Under the stern rim of a bait boat this piece holds a sealed solenoid, 13 mm across and 26 mm long, over an upright pin that keeps a fishing line's loop until the solenoid lifts it 6 mm. From the pin's axis and the rim's flat underside, the pin is 2.5 mm thick and ends 49 mm down; it has a 7 mm collar 39.5 mm down, with a spring above it and a finger tab 5 mm wide and 2 mm thick below it that leads out forward and, 6.6 mm from the axis, cranks up to two wings, 24 mm across in all, with their tops 34.3 mm down. The rim offers two holes for 2.9 mm tapping screws, 17 mm either side and 4.5 mm aft, and two fins 13.5 mm long, 2.8 mm thick and 14 mm deep, 8.3 mm either side; the transom stands 9 mm forward, with a 13 mm cable seal on it 8 mm down. The line pulls with up to 3 N, the place is under water when the boat is laden, and 3,000 are needed a year.

Solenoid, spring and pin must share one axis, so a single ABS moulding holds all three: a box with 1.6 mm walls above, thinned to between 1.0 and 1.3 mm where a panel is sunk in the aft one, and a tapering guide below it. The solenoid sits in a shallow round seat 26 mm down, the collar and spring run in a 7.3 mm bore, and the pin in one of 2.7 mm.

A slot 3.5 mm high, open aft, crosses the guide where the loop lies. The pin is held above and below it, so the line can't bend it. Lifted 6 mm, the tip clears the slot by 0.5 mm.

The line pulls some 45 mm below the rim. The screws in the two ears hold the piece up and, while they are tight, take that tipping load too: 3 N × 45 mm, over the 4 mm from the screws to the box's aft edge, makes 34 N, or 17 N a screw. The box fits over the two fins with 0.15 mm of play at each end, so they catch it only once it has tipped that far. One notch in the forward wall clears the cable seal; another, 5.4 mm wide in the guide, lets the tab travel.

The model, in build123d:

```python
"""Release housing. The pin's axis is x = y = 0, y points forward, and z counts up from the boat's keels: the rim's underside lies at z 119."""

import math
from build123d import *

WALL = 3
SMALL_COVE = 1
DRAFT = 1.5
SLOPE = math.tan(math.radians(DRAFT))
FLANGE_Z = 122
SCREW_INSET = 8.5
CLEAR_D = 3.3
EAR_T = 2.5
RIG_Y, RIG_W, RIG_L, RIG_Z, RIG_EAR_X = 13, 24, 17, 91, 17
GUIDE_Z, GUIDE_D, GUIDE_TIP_D, SLOT_Z, SLOT_H = 69, 12.5, 10, 72, 3.5
RIG_WALL, RIG_LEAN, FIN_L = 1.6, 0.012, 14  # two fins of the hull reach into the housing
SHUT_OFF = 5  # lean of the edges along which a mould's halves shut on each other
RIG_SEAT_Z = 77.5
LIFT_W = 5
LIFT_Y = 6.6
PIN_D = 2.5
COLLAR_D = 7
SOLENOID_D, SOLENOID_Z = 13, 93
LEAD_HOLE_D = 10
LEAD_HOLE_Z = 111


def tan(degrees):
    return math.tan(math.radians(degrees))


def outline(shape, z, grow=0):
    """A trapezium with round corners: half widths aft and forward, aft and forward end, radius."""
    aft, fore, y0, y1, radius = shape
    corners = [(-aft - grow, y0 - grow, z), (aft + grow, y0 - grow, z), (fore + grow, y1 + grow, z), (-fore - grow, y1 + grow, z)]
    face = Face(Wire.make_polygon(corners))
    return face.fillet_2d(max(radius + grow, 0.3), face.vertices()).outer_wire()


def ruled(*wires):
    return Solid.make_loft(wires, ruled=True)


def block(shape, z0, z1, grow=0, slope=SLOPE):
    """A trapezium that narrows from z0 to z1."""
    return ruled(outline(shape, z0, grow), outline(shape, z1, grow - slope * abs(z1 - z0)))


def oblong(width, length, radius, y=0):
    return (width / 2, width / 2, y - length / 2, y + length / 2, radius)


def post(x, y, z0, z1, d, slope=SLOPE):
    """A round boss or core pin of diameter d at its tip z1, thicker toward z0."""
    length = abs(z1 - z0)
    return Solid.make_cone(d / 2 + slope * length, d / 2, length, Plane((x, y, z0), z_dir=(0, 0, z1 - z0)))


def rib(start, end, z0, z1, t, slope=SLOPE / 2):
    """A straight rib between two points, t thick at its edge z1."""
    a, b = Vector(*start), Vector(*end)
    along = (b - a).normalized()
    across = Vector(-along.Y, along.X)
    ring = lambda z, g: Wire.make_polygon([p + Vector(0, 0, z) for p in (a - along * g - across * (t / 2 + g), b + along * g - across * (t / 2 + g),
                                                                         b + along * g + across * (t / 2 + g), a - along * g + across * (t / 2 + g))])
    return ruled(ring(z0, slope * abs(z1 - z0)), ring(z1, 0))


def half_section(*points):
    """A sketch through (radius, z) corners, to revolve about z."""
    return Face(Wire.make_polygon([(r, 0, z) for r, z in points]))


def turned(*points, plane=Plane.XY):
    """A solid of revolution about the plane's z from (radius, z) corners."""
    return plane * Solid.revolve(half_section(*points), 360, Axis.Z)


RIG_CASE, RIG_TOP = oblong(RIG_W + 0.6, RIG_L, 1.6), FLANGE_Z - WALL


def release_guide():
    return turned((0, GUIDE_Z), (GUIDE_TIP_D / 2 - 1, GUIDE_Z), (GUIDE_TIP_D / 2, GUIDE_Z + 1.5), (GUIDE_D / 2, RIG_Z), (0, RIG_Z))


def release_notches():
    """In the forward wall for the lead seal, and in the guide for the lift tab."""
    return [rib((0, 5), (0, RIG_L), RIG_TOP, LEAD_HOLE_Z - LEAD_HOLE_D / 2 - 2, LEAD_HOLE_D + 2.6, tan(SHUT_OFF)),
            rib((0, 1), (0, LIFT_Y - 0.3), SOLENOID_Z, RIG_SEAT_Z, LIFT_W + 0.4, 0.009)]


def release_side_cuts():
    """The slot that the line lies in, and the sunk panel in the aft face."""
    from_aft = (Align.CENTER, Align.MAX, Align.MIN)
    return [Pos(0, PIN_D / 2 + 1.2, SLOT_Z) * Box(GUIDE_D, RIG_L, SLOT_H, align=from_aft, mode=Mode.PRIVATE),
            Pos(0, 0.65 - RIG_L / 2, RIG_Z + 1.5) * Box(RIG_W - 3.4, 3, RIG_TOP - RIG_Z - 4.5, align=from_aft, mode=Mode.PRIVATE)]


ear_y = SCREW_INSET - RIG_Y
with BuildPart() as housing:
    add(block(RIG_CASE, RIG_TOP, RIG_Z, 0, RIG_LEAN))
    add(block(oblong(2 * RIG_EAR_X + 9, 9, 3, ear_y + 0.8), RIG_TOP, RIG_TOP - EAR_T))
    add(release_guide())
    # room for the solenoid between two ribs, and the spring's bore
    ribs = [rib((side * (SOLENOID_D / 2 + 0.3), 0), (side * RIG_W / 2, 0), SOLENOID_Z, RIG_TOP - FIN_L - 1, 1.2) for side in (-1, 1)]
    room = block((*RIG_CASE[:4], RIG_WALL + SMALL_COVE + 0.3), RIG_TOP, SOLENOID_Z, -RIG_WALL, RIG_LEAN)
    add(room.fillet(RIG_WALL / 2, room.edges().group_by(Axis.Z)[0]).cut(*ribs), mode=Mode.SUBTRACT)
    add(post(0, 0, SOLENOID_Z + RIG_WALL, SOLENOID_Z, SOLENOID_D + 0.1, RIG_LEAN), mode=Mode.SUBTRACT)
    add(post(0, 0, SOLENOID_Z, RIG_SEAT_Z, COLLAR_D + 0.3, 0.012), mode=Mode.SUBTRACT)
    add(post(0, 0, RIG_SEAT_Z, GUIDE_Z, PIN_D + 0.2, 0.009), mode=Mode.SUBTRACT)
    with Locations((0, ear_y)), GridLocations(2 * RIG_EAR_X, 1, 2, 1):
        Hole(CLEAR_D / 2)
    add(release_notches() + release_side_cuts(), mode=Mode.SUBTRACT)

result = housing.part
```
